A palletizing robot stands on a square steel stand, 1,160 mm on a side, with a full-length beam along two of its edges. This part is the upright middle of such a beam. It keeps the top and bottom flanges, each 1,160 x 190 x 10 mm, 196 mm apart. Angle brackets join the cross beams to it with M16 bolts. Measured from the part's centre, the bolts sit 540 mm out towards each end, 43 mm above and below mid-height. When the arm runs into an end stop, one beam takes about 11 kN downwards. The floor is dusty and gets splashed, and we need 2,000 a year.

The part is a flat strip with four holes, so it is laser-cut from S235 plate, which welds readily to the flanges. It is painted after welding, because paint would spoil the seams.

It measures 1,160 x 196 mm and fills the space between the flanges over their whole length. Across two bolt holes the shear is only 11,000/(159×10) = 6.9 MPa, so strength does not decide the 10 mm thickness. That matches the flanges, so both sides of each fillet weld heat alike.

The four holes are 18.5 mm, which gives the M16 bolts 2.5 mm of play to square up the stand. Their centres lie 40 mm from the ends and 55 mm from the flanges, so there is room for the bolt heads beside the welds.

The part in CadQuery (millimetres):

```python
"""Side web."""

import cadquery as cq

CLEAR = {3: 3.4, 4: 4.5, 5: 5.5, 6: 6.6, 8: 9, 10: 11, 16: 18.5, 20: 22}
RISER = 1160
BEAM_HIGH, BEAM_WIDE, BEAM_FLANGE, BEAM_WEB = 216, 190, 10, 10
BEAM_AT = (RISER - BEAM_WIDE) / 2
CLEAT_GAUGE = 50
CLEAT_ROWS = (-43, 43)

WEB_HIGH = BEAM_HIGH - 2 * BEAM_FLANGE

result = (
    cq.Workplane("XY")
    .rect(RISER, WEB_HIGH)
    .pushPoints([(s * (BEAM_AT + BEAM_WEB / 2 + CLEAT_GAUGE), z) for s in (1, -1) for z in CLEAT_ROWS])
    .circle(CLEAR[16] / 2)
    .extrude(BEAM_WEB)
)
```
